Inside a robot's balancer, coil springs stand one within another on a flat end plate. We need the piece that keeps the second spring central and gives the third one its seat.

From the end plate's face: the second spring stands on the plate itself and has a 156 mm bore. The third is 150 mm outside and 120 mm inside, stands on your piece and pushes with 5.3 kN. A further spring adds 3.5 kN through the first of two similar seats stacked on top. A guide sleeve with a 50.07 mm neck passes through the middle. Its shoulder traps the whole stack, and leaves 18 mm for the three seats together.

The springs must not rub on each other as they work. It is enclosed, lightly greased and never serviced. Yearly need: 3,000.

This can be a plain disc. An outside diameter of 154 mm leaves 1 mm all round in the second spring's bore, so the spring drops over it and stays central. The same diameter fully supports the third spring, which is 150 mm across.

Three equal seats in 18 mm make each one 6 mm thick. The load hardly matters: 5.3 kN on the ring between 120 and 150 mm is 0.8 MPa, and the end plate backs the whole disc.

Mild steel S235 plate is enough, cut by laser in one pass with no machining. The hole is 50.5 mm, which slides over the sleeve's neck with 0.4 mm of play. The sleeve's shoulder does the holding, so there are no screw holes. Powder coating keeps rust out of the spring room.

CAD program (build123d, mm):

```python
"""Spring pilot."""

import math
from typing import NamedTuple
from build123d import *

def corners(w, h, u=0.0, v=0.0):
    return [(u + a * w / 2, v + b * h / 2) for a, b in ((-1, -1), (1, -1), (1, 1), (-1, 1))]


def look(way, x=0.0, y=0.0, z=0.0):
    """The plane through a point that looks along "+X" ... "-Z"; its u is X, or Y if it looks along X."""
    normal = [(1 if way[0] == "+" else -1) * (way[1] == a) for a in "XYZ"]
    return Plane((x, y, z), (0, 1, 0) if way[1] == "X" else (1, 0, 0), normal)


def arcs_face(arcs):
    """The face inside arcs (start, middle, end) and points that straight lines link."""
    edges = []
    for this, following in zip(arcs, arcs[1:] + arcs[:1]):
        if len(this) == 3:
            edges.append(Edge.make_three_point_arc(*this))
        if (this[-1] - following[0]).length > 1e-6:
            edges.append(Edge.make_line(this[-1], following[0]))
    face = Face(Wire(edges))
    return face if face.normal_at().Z > 0 else -face


def outline(points, on=Plane.XY, r=0.0):
    """A polygon of (u, v) or (u, v, corner radius)."""
    arcs = []
    for k, p in enumerate(points):
        here, radius = Vector(p[:2]), p[2] if len(p) > 2 else r
        a, b = ((Vector(points[i % len(points)][:2]) - here).normalized() for i in (k - 1, k + 1))
        half = math.radians(a.get_angle(b)) / 2
        arcs.append([here + a * (radius / math.tan(half)), here + (a + b).normalized() * (radius / math.sin(half) - radius), here + b * (radius / math.tan(half))] if radius else [here])
    return on * arcs_face(arcs)


def disc(d, on=Plane.XY, at=(0, 0)):
    return on * Pos(*at) * Face(Wire.make_circle(d / 2))


PILOT_H = 6
SPRINGS = {"Outer": (24, 248, 7.75, 616, 0, 0), "Middle": (19, 194, 10, 608, 0, PILOT_H),  # wire, outside, active coils, free length, heights of its seats on the plate and on the piston
           "Inner": (15, 150, 12.5, 574, PILOT_H, 2 * PILOT_H), "Core": (12, 114, 15, 512, 2 * PILOT_H, 3 * PILOT_H)}
PILOT_D = {which: d - 2 * wire - 2 for which, (wire, d, *_) in SPRINGS.items()}
GUIDE_D = 50
K_FACTOR = 0.38


class Sheet(NamedTuple):
    """A flat pattern. holes: (u, v, diameter); taps: (u, v, thread); bends: (u, angle), at a radius of one thickness."""
    t: float
    edge: list
    holes: list = ()
    taps: list = ()
    bends: list = ()
    windows: list = ()


def allowance(t, angle=90):
    return math.radians(abs(angle)) * t * (1 + K_FACTOR)


def sized(points, size):
    return [(*q, size) for q in points]


def flat_pattern(sheet, tapped=True):
    with BuildSketch(mode=Mode.PRIVATE) as flat:
        add(outline(sheet.edge))
        for face in [disc(d, at=(u, v)) for u, v, d in [*sheet.holes, *(sheet.taps if tapped else ())]] + [outline(w) for w in sheet.windows]:
            add(face, mode=Mode.SUBTRACT)
    return flat.face()


def legs(sheet):
    """Each flat stretch between the bends: from, to, and where folding takes it."""
    found, start, where = [], -2000, Location()
    for u, angle in sheet.bends:
        half, z = allowance(sheet.t, angle) / 2, 2 * sheet.t if angle > 0 else -sheet.t
        found.append((start, u - half, where))
        start, where = u + half, where * Pos(u - half, 0, z) * Rot(0, -angle, 0) * Pos(-u - half, 0, -z)
    return [*found, (start, 2000, where)]


SPRING_PILOT, INNER_PILOT, CORE_PILOT = (Sheet(PILOT_H, sized(corners(d, d), d / 2), [(0, 0, GUIDE_D + 0.5)]) for d in list(PILOT_D.values())[1:])
sheet = SPRING_PILOT

flat = flat_pattern(sheet)
with BuildPart() as p:
    for (u0, u1, where), (_, angle) in zip(legs(sheet), [*sheet.bends, (0, 0)]):
        leg = (flat & outline(corners(u1 - u0, 4000, (u0 + u1) / 2))).faces()[0]
        extrude(where * leg, sheet.t, dir=Plane(where).z_dir)
        if angle:
            line = leg.edges().sort_by(Axis.X)[-1]
            hinge = Axis((u1, 0, 2 * sheet.t if angle > 0 else -sheet.t), (0, -angle, 0))
            revolve(where * outline(corners(line.length, sheet.t), look("+X", u1, line.center().Y, sheet.t / 2)), hinge.located(where), abs(angle))

result = p.part
```
